This insulator holds the three contacts in a 16 A plug, 4 mm apart over surface and air. Distances run back from its front face, which meets the front housing.

- Housing: bosses 7.6, 7.6 and 9.6 (earth) across, 4 long, at 120° on a 17.5 circle; bore 40, narrowing over a 40° ramp to 39.2 at 10.5. From each boss a 3.2 wide rib leads to a finger, 3.6 wide and 1.6 high at its tip, centred 11.6 above the bar. It reaches back to 23.9 and keeps the lever in its bearing, which is open to the front.
- Shut grip: a face at 11.85 outside 36.2 diameter, then a bore that narrows from 36.2 to 35.6 at 39.2, both centred 0.5 off the axis, away from the earth pin.
- Each contact: a 10 × 1.2 bar, spring face 5.4 clockwise of the pin seen from the front, turned 22° outward, centred 1.15 outward. Its 3.8 wide tip ends at 31.4 and pushes with 50 N.
- Spring on the bar: 10 wide, 8 high, from 6.7 to 29.7. Its 6.6 wide leg hooks under the bar, 2.4 below the spring face, and swings about 3.5 lower when the lever opens it.
- Lever: 3.9 wide, trunnions 2.2 across and 6.5 over the ends, pivot at 26.2, 10.3 above the bar. It swings 70° and must stay shut.
- Cores to 2.5 mm² enter from behind, under the bar.

300,000 a year.

Glass-filled, flame-retardant PA6 keeps its shape beside warm contacts, and moulding gives three walled chambers in one shot. They open at the front, so a single core forms them and the contacts load from there. A three-sided hollow cores out the middle.

The 2.7 mm rear wall holds a tapered socket for each bar's tip. Its 1.1 mm floor takes the 50 N in shear on three sides: 50 / 7.5 = 7 MPa. Below it are a 3.2 mm square core entry and a 4.4 mm pocket for the insulation.

Three catches, 9 mm wide and 1.3 mm thick, snap past the housing's narrow bore. They bend 0.45 mm over 8.3 mm, a strain of about 1.3%. Between them three lengths of rim reach 11.6 mm, just short of the grip's face, which takes the push once the plug is shut.

Each lever lies between two 0.9 mm cheeks, whose pips overlap it by 0.2 mm a side and keep it down.

CAD program (CadQuery, mm):

```python
"""Contact carrier, about the X axis, its front toward +x and the earth pin toward -z. Its front face is at x = -2.5."""

from math import cos, radians, sin, tan

import cadquery as cq


def turn(angle):
    """A turn about X."""
    return cq.Location((0, 0, 0), (1, 0, 0), angle)


DRAFT = 0.6
SLOPE = tan(radians(DRAFT))
PLAY, RUNNING_PLAY = 0.2, 0.3
PIN_CIRCLE_R = 17.5 / 2
PIN_D = 5
EARTH_D = 7
POLES = [turn(angle) * cq.Location((0, 0, -PIN_CIRCLE_R)) for angle in (0, 120, 240)]
POLE_DS = (EARTH_D, PIN_D, PIN_D)
FLOOR = 2.5
SPIGOT_END, SPIGOT_BORE_R = -14.1, 20.1
BEAD_R, BEAD_X, BEAD_RAMP = 19.6, -13, 0.6  # holds the carrier; its 40 degree ramp strips off the core
BOSS_END, BOSS_WALL = -6.5, 1.3  # guides each pin
RIVET_Y = 5.4
RIVET_Z = 1.15
TERMINAL_TURN = -22
TERMINALS = [pole * turn(TERMINAL_TURN) * cq.Location((0, -RIVET_Y, -RIVET_Z)) for pole in POLES]
SPRING_T, SPRING_W, SPRING_R = 0.8, 10, 3.2
LOOP_X = -13.2
LEG_L = 15
LOOP_Y, HUMP_X = SPRING_T + SPRING_R, LOOP_X - LEG_L
REST_END = HUMP_X - LOOP_Y
BAR_T = 1.2
TIP_W = 3.8
TIP_END = -33.9
EYE_LEG_W = 6.6
HUB_R = 2.2
LEVER_W = 3.9
LEVER_SWING = 70
TRUNNION_R = 1.1
TRUNNION_SPAN = 6.5
PIVOT_X, PIVOT_Y = HUMP_X - 0.5, 2 * LOOP_Y + 0.1 + HUB_R
PIVOT = cq.Location((PIVOT_X, PIVOT_Y, 0))
CARRIER_WALL, HOLLOW_R, CARRIER_END, CHAMBER_END = 1.4, 2.6, -35.2, REST_END - RUNNING_PLAY
CARRIER_THIRD = [(-7.4, -4.8, 1.5), (-2.2, -6.6, 3), (9.2, -6.6, 5), (14, -3.1, 1.5), (14, 5.1, 0.8)]
RIM_R, RIM_T, RIM_W, CATCH_W, RIM_ANGLE, CATCH_ANGLE = BEAD_R - 0.15, 1.3, 6, 9, 100, 40
CATCH_X = BEAD_X + BEAD_RAMP + PLAY
CORE_ROOM = (-6, 0, EYE_LEG_W + RUNNING_PLAY)
SPRING_ROOM = (-BAR_T - 0.1, 2 * LOOP_Y + 0.15, SPRING_W + RUNNING_PLAY)
TRUNNION_ROOM = (PIVOT_Y - TRUNNION_R - 0.1, PIVOT_Y + TRUNNION_R + 0.1, TRUNNION_SPAN + RUNNING_PLAY)
LOOP_ROOM = (0, TRUNNION_ROOM[0] + 0.1, SPRING_ROOM[2])
LEVER_ROOM = (PIVOT_Y - HUB_R - 0.05, PIVOT_Y + HUB_R + 0.15, LEVER_W + RUNNING_PLAY)
ENTRY_W, SLEEVE_W, SLEEVE_L = 3.2, 4.4, 3  # pass the 2.8 gauge of IEC 60309-1, and take the insulation
ENTRY_Y = SPRING_ROOM[0] - ENTRY_W / 2
CLIP_L, CLIP_T, CLIP_H, CLIP_PIP = 6.5, 0.9, 3, 0.35  # keeps the lever down
CLIP_END, CLIP_Y = CARRIER_END - CLIP_L, PIVOT_Y + 0.4
BORE_R = 18.1
LUG_R = 30.5
BELOW = cq.Plane((0, 0, 0), (1, 0, 0), (0, 1, 0))  # side view with the radius downward


def outline(*corners):
    """A polygon; a third number rounds that corner."""
    points = [cq.Vector(corner[0], corner[1], 0) for corner in corners]
    face = cq.Face.makeFromWires(cq.Wire.makePolygon(points, close=True))
    for point, (_, _, *radius) in zip(points, corners):
        if radius:
            vertex = min(face.Vertices(), key=lambda v: (v.Center() - point).Length)
            face = face.fillet2D(radius[0], [vertex])
    return face.outerWire()


def rectangle(y, height, width, *radius):
    """The corners of a rectangle centred at y."""
    return [(y + i * height / 2, j * width / 2, *radius) for i, j in ((-1, -1), (1, -1), (1, 1), (-1, 1))]


def sketched(plane, *corners):
    """A workplane with the outline ready to extrude or revolve."""
    return cq.Workplane(plane).add(outline(*corners).moved(plane.location)).toPending()


def turned(*corners):
    """The outline (x, radius) revolved about X."""
    return sketched(BELOW, *corners).revolve(360, (0, 0, 0), (1, 0, 0))


def boss(r, end):
    """A drafted round from the housing's floor back to its end."""
    return turned((end, 0), (end, r), (-FLOOR, r - (end + FLOOR) * SLOPE), (-FLOOR, 0))


def mirrored(half):
    return half + [(x, -y, *radius) for x, y, *radius in reversed(half)]


def prism(plane, depth, *corners, both=True):
    return sketched(plane, *corners).extrude(depth, both=both)


def drafted(x, length, taper, *corners):
    """The outline (y, z) drawn out along X from x, narrowing by the taper."""
    start = outline(*corners)
    end = start.offset2D(-abs(length) * tan(radians(taper)), "intersection")[0]
    wires = [wire.moved(cq.Plane.named("YZ", (at, 0, 0)).location) for wire, at in ((start, x), (end, x + length))]
    return cq.Workplane(obj=cq.Solid.makeLoft(wires))


def wedge(x0, w0, x1, w1):
    """A bar that rises from the axis, w0 wide at x0 and w1 wide at x1."""
    return prism(cq.Plane.named("XY"), LUG_R, (x0, -w0 / 2), (x1, -w1 / 2), (x1, w1 / 2), (x0, w0 / 2), both=False)


def around(count, start=0):
    return [turn(start + 360 * i / count) for i in range(count)]


def placed(place, part):
    return cq.Workplane(obj=part.val().moved(place))


def shaft(room, end):
    """A room of the chamber, drafted from its end up to the housing's floor."""
    low, high, width = room
    return drafted(end, -FLOOR - end, -DRAFT, *rectangle((low + high) / 2, high - low, width, 0.3))


def carrier_rooms():
    """Three chambers, each with a pocket for its boss and a tapered socket for the bar's tip."""
    front = cq.Workplane("YZ", origin=(PIVOT_X + HUB_R, 0, 0)).rect(2 * LUG_R, 2 * LUG_R).extrude(LUG_R)
    chamber = shaft(LOOP_ROOM, CHAMBER_END).intersect(front)
    for room in (CORE_ROOM, SPRING_ROOM, (LOOP_Y, *LEVER_ROOM[1:])):
        chamber = chamber.union(shaft(room, CHAMBER_END))
    chamber = chamber.union(shaft(TRUNNION_ROOM, PIVOT_X - TRUNNION_R - 0.1))
    chamber = chamber.union(drafted(TIP_END - PLAY, CHAMBER_END - TIP_END + PLAY, -15,
                                    *rectangle(-BAR_T / 2, BAR_T + PLAY, TIP_W + PLAY)))
    rooms = cq.Workplane()
    for terminal, pole, d in zip(TERMINALS, POLES, POLE_DS):
        pocket = placed(pole, boss(d / 2 + BOSS_WALL + PLAY / 2, BOSS_END - PLAY))
        room = placed(terminal, chamber).union(pocket)
        rooms = rooms.union(room) if rooms.objects else room
    return rooms


def lever_slot():
    low, high, width = LEVER_ROOM
    return drafted(CHAMBER_END, CLIP_END - CHAMBER_END, DRAFT, *rectangle((low + high) / 2, high - low, width))


def rear_openings():
    """The lever's way out, whose end is its stop, and the core's entry behind a pocket for the insulation."""
    _, high, width = LEVER_ROOM
    swung = PIVOT * cq.Location((0, 0, 0), (0, 0, 1), -LEVER_SWING)
    foot, top = [(swung * cq.Location((-run, HUB_R, 0))).toTuple()[0][:2] for run in (1.4, 5)]
    mouth = CARRIER_END - SLEEVE_L
    openings = (
        prism(cq.Plane.named("XY"), width, (CARRIER_END, high - 0.4), foot, top, (CARRIER_END, top[1]))
        .intersect(prism(cq.Plane.named("XZ"), BORE_R,
                         *mirrored([(CARRIER_END, width / 2 + 0.2), (foot[0], width / 2 + 0.1)])))
        .union(lever_slot())
    )
    for x, size, depth, taper in ((mouth, ENTRY_W, CHAMBER_END - mouth, 0), (mouth, SLEEVE_W, SLEEVE_L, 0),
                                  (CARRIER_END, SLEEVE_W, 1, 35)):
        openings = openings.union(
            cq.Workplane("YZ", origin=(x, ENTRY_Y, 0)).rect(size, size).extrude(depth, taper=taper)
        )
    return openings


def lever_clip():
    """Two springy cheeks, each with a pip over the shut lever."""
    width = LEVER_ROOM[2]
    clip = drafted(CARRIER_END, -CLIP_L, DRAFT, *rectangle(CLIP_Y, CLIP_H, width + 2 * CLIP_T)).cut(lever_slot())
    pip = cq.Workplane(obj=cq.Solid.makeCone(0.2, 0.75, CLIP_PIP, cq.Vector(0, 0, width / 2 - CLIP_PIP)))
    for place in around(2):
        clip = clip.union(placed(cq.Location((CLIP_END + 1, CLIP_Y + 0.65, 0)) * place, pip))
    return clip


disc_end, root_r, crest_r = -FLOOR - CARRIER_WALL, RIM_R - 0.15, SPIGOT_BORE_R - 0.05
corners = [(*(terminal * cq.Location((0, y, z))).toTuple()[0][1:], radius)
           for terminal in TERMINALS for y, z, radius in CARRIER_THIRD]
hollow = [(2 * HOLLOW_R * cos(radians(angle)), 2 * HOLLOW_R * sin(radians(angle)), 1.2)
          for angle in (90 + TERMINAL_TURN + 120 * i for i in range(3))]
carrier = (
    drafted(CARRIER_END, disc_end - CARRIER_END, -DRAFT, *corners)
    .cut(drafted(CARRIER_END, disc_end - CARRIER_END, DRAFT, *hollow))
    .union(turned((-FLOOR, 0), (-FLOOR, root_r, 0.5), (disc_end, root_r), (disc_end, 0)))
)
# The shut grip stands just behind three lengths of rim and takes the push of plugging in
rim = turned(
    (disc_end, root_r - RIM_T), (disc_end, root_r), (SPIGOT_END, root_r - 0.1), (SPIGOT_END, root_r - RIM_T + 0.1)
).intersect(wedge(SPIGOT_END, RIM_W - 0.25, disc_end, RIM_W))
for place in around(3, RIM_ANGLE):
    carrier = carrier.union(placed(place, rim))
# Three catches spring out behind the spigot's bead, with play to spare
catch = turned(
    (disc_end, root_r - RIM_T), (disc_end, root_r), (CATCH_X, crest_r), (CATCH_X - BEAD_RAMP, BEAD_R - 0.05),
    (CATCH_X - BEAD_RAMP, crest_r - RIM_T)
).intersect(wedge(BEAD_X, CATCH_W - 0.2, disc_end, CATCH_W))
for place in around(3, CATCH_ANGLE):
    carrier = carrier.union(placed(place, catch))
carrier = carrier.cut(carrier_rooms())

sleeve = (
    cq.Workplane("YZ", origin=(CARRIER_END, ENTRY_Y, 0))
    .rect(SLEEVE_W + 2.4, SLEEVE_W + 2.4)
    .extrude(-SLEEVE_L)
    .edges("|X")
    .fillet(1.2)
)
for terminal in TERMINALS:
    carrier = carrier.union(placed(terminal, sleeve))
openings, clip = rear_openings(), lever_clip()
for terminal in TERMINALS:
    carrier = carrier.cut(placed(terminal, openings))
for terminal in TERMINALS:
    carrier = carrier.union(placed(terminal, clip))

result = carrier
```
